Each chamber of a three-plunger water pump is a loose tube, clamped between two steel blocks and replaced on site.

- Pressure inside swings from inlet level to 689 bar 1,500 times a minute.
- The blocks stand 60 mm apart. Each has a 40 mm bore, 6 mm deep. The parts that bear on the tube's ends do so 5.5 mm inside each block, on faces 32 mm across, with 56 kN.
- Three tubes stand side by side and share the blocks' clamp equally. For that, the three stacks, each a tube with the two parts that bear on it, must match in length within 0.02 mm.
- Spigots of 21.95 mm enter both ends, and a 21.7 mm valve disc slides inside.
- Each end joint is sealed by a PTFE ring, 22 mm inside, 24.95 mm outside and 1.33 mm thick, which needs a closed recess.
- Leakage at inlet pressure collects outside the 32 mm face at one end. It must pass to the same place at the other end without escaping outdoors.
- Fresh water to 60 °C.
- 4,500 a year.

The tube is 71 mm long: the 60 mm gap plus 5.5 mm at each end. With a 22 mm bore and 39.9 mm outside, the hoop stress is 129 MPa in the plain wall and 146 MPa under the O-ring grooves. It is turned from 420 stainless, hardened to 48 HRC, then ground in the bore and on the ends. The length is matched, not just held to a drawing: a stack that is too short loses its share of the clamp and leaks. A new tube is therefore chosen by measuring its stack against the other two, to within 0.02 mm. Both ends are alike, so it can't be fitted the wrong way round.

Each end has a 25 mm recess, 1.25 mm deep, which the sealing ring slightly overfills. An O-ring near each end keeps inlet water in the blocks.

Leakage runs through four 3 mm ways in the wall, on a 32 mm circle, so half of each stays open beside the bearing faces. They are drilled from both ends. They stand in two pairs, 20° apart in each, because neighbours in a pair shield each other from the hoop stress. Their edges remain the weak spot: an estimated 324 MPa, whose life still has to be tested.

The part in CadQuery (millimetres):

```python
"""Cylinder. Both ends are alike."""

import cadquery as cq

EDGE = 0.5
SLIP = 0.1
GAP = 60
CYLINDER_D = 40
BORE_D, CYLINDER_SINK, CYLINDER_GROOVE = 22, 5.5, (2.5, 1.6)
CYLINDER_L = GAP + 2 * CYLINDER_SINK
CYLINDER_GROOVES = (1.5, CYLINDER_L - 1.5 - CYLINDER_GROOVE[0])  # their edges nearer z = 0
RETURN_D, RETURN_PCD = 3, 32  # ways through the cylinder's wall carry leakage from one end to the other
RETURN_APART = 20  # degrees; they stand in two pairs, in which each shields the other from the hoop stress
RING_D = 25
RING_T = 1.25


def ring(outer, inner, height):
    return cq.Workplane("XY").circle(outer / 2).circle(inner / 2).extrude(height)


width, depth = CYLINDER_GROOVE
body = (
    cq.Workplane("XY")
    .circle((CYLINDER_D - SLIP) / 2)
    .extrude(CYLINDER_L)
    .edges("%CIRCLE")
    .chamfer(EDGE)
)
for end in ("<Z", ">Z"):
    body = body.faces(end).workplane().cboreHole(BORE_D, RING_D, RING_T)
for z in CYLINDER_GROOVES:
    body = body.cut(ring(CYLINDER_D, CYLINDER_D - 2 * depth, width).translate((0, 0, z)))
for side in (-1, 1):
    body = (
        body.faces(">Z")
        .workplane()
        .polarArray(RETURN_PCD / 2, side * RETURN_APART / 2, 360, 2)
        .hole(RETURN_D)
    )

result = body
```
